Microplates and tip boxes, 127.76 x 85.48 mm, up to 60 mm high and 3 N in weight, rest by their long edges in racks with levels 69 mm apart, and this part holds the right-hand edge. Measured from the wall's inner face, the middle of its length and the height at which the box rests, the wall is 1 mm thick and open from 2 mm below, with 60 mm of straight lower edge; the band under the opening, 15 mm high or more, has 3.1 mm holes at ±18 mm, 10 mm down, and the rack's back strip stands 80 mm behind the middle. Boxes lie 0.76 mm from the wall and must not slide out forwards as the racks turn, while a shovel passes 10.5 mm from the wall, lifts a box 4 mm and draws it out; 6,300 a year, autoclaved at 121 °C and dried at 160 °C, and a special tool has to pay for itself within a year.

At 6,300 a year a small die pays for itself, so the ledge is stamped from 0.8 mm stainless 304, then tumbled and passivated.

Its leg, 58 x 16 mm, is riveted to the outside of the wall, and the shelf reaches in through the opening. With the leg inside, 69 - 16 = 53 mm would be left for a 60 mm box. The shelf reaches 8 mm past the wall's inner face. That supports 7.2 mm of a centred box and leaves the shovel 2.5 mm.

Inside the wall the shelf runs on past the leg, from 44 mm behind the middle to 48.5 mm ahead. There it turns up into a nib 2 mm high, 128.5 mm from the back strip, so a box has 0.74 mm of play and clears the nib by 2 mm when lifted. The nib leans outward, 60° from level, and guides a returning box down. The box's middle lies 16 mm back, so the rear end carries up to 1.05 N of the ledge's 1.5 N: 1.05 x 15 / 0.77 mm³ = 20 MPa.

The part in build123d (millimetres):

```python
"""Ledge. Its leg lies outside the wall and its shelf reaches in through the window, so a tip box has the level's whole height."""

from math import cos, radians, sin
from build123d import *

BACK = (0, 1, 0)


def polar(r, angle, about=(0, 0)):
    return about[0] + r * cos(radians(angle)), about[1] + r * sin(radians(angle))


STACKER_BACK = -80
WALL = 1
LEDGE_BACK, LEDGE_T, LEDGE_REACH, LEDGE_LEG = -44, 0.8, 8, (58, 16)
NIB_X, NIB_H, NIB_ANGLE = STACKER_BACK + 128.5, 2, 60  # an SBS plate lies between the back and the nibs
RIVET_X = (-18, 18)
RIVET_DROP = 10
RIVET_HOLE = 3.1


def facing(origin, way):
    return Plane(origin, z_dir=way).location


def on_y(points, y, way):
    return [facing((x, y, z), way) for x, z in points]


def holes(places, d, depth=None):
    with Locations(*places):
        Hole(d / 2, depth)


def folded(plane, points, t, span, right=False):
    """Sheet of thickness t with inside radii of t, left of the line (or right), between two offsets of the plane."""
    way = [(Vector(b) - Vector(a)).normalized() for a, b in zip(points, points[1:])]
    side = [Vector(-w.Y, w.X) * (-1 if right else 1) for w in way]
    middle = [Vector(p) + (a + b) * (t / 2 / (1 + a.dot(b))) for p, a, b in zip(points, side[:1] + side, side + side[-1:])]
    with BuildSketch(plane.offset(min(span))) as section:
        with BuildLine():
            FilletPolyline(*middle, radius=1.5 * t)
        trace(line_width=t)
    extrude(section.sketch, max(span) - min(span), plane.z_dir)


out, nib = WALL + LEDGE_T, polar(NIB_H / sin(radians(NIB_ANGLE)), NIB_ANGLE, (NIB_X, 0))
with BuildPart() as ledge:
    folded(Plane.YZ, [(out, -LEDGE_LEG[1]), (out, 0), (-LEDGE_REACH, 0)], LEDGE_T, (-LEDGE_LEG[0] / 2, LEDGE_LEG[0] / 2))
    folded(Plane.XZ, [nib, (NIB_X, 0), (LEDGE_BACK, 0)], LEDGE_T, (LEDGE_T, LEDGE_REACH))
    holes(on_y([(x, -RIVET_DROP) for x in RIVET_X], 0, BACK), RIVET_HOLE)

result = ledge.part
```
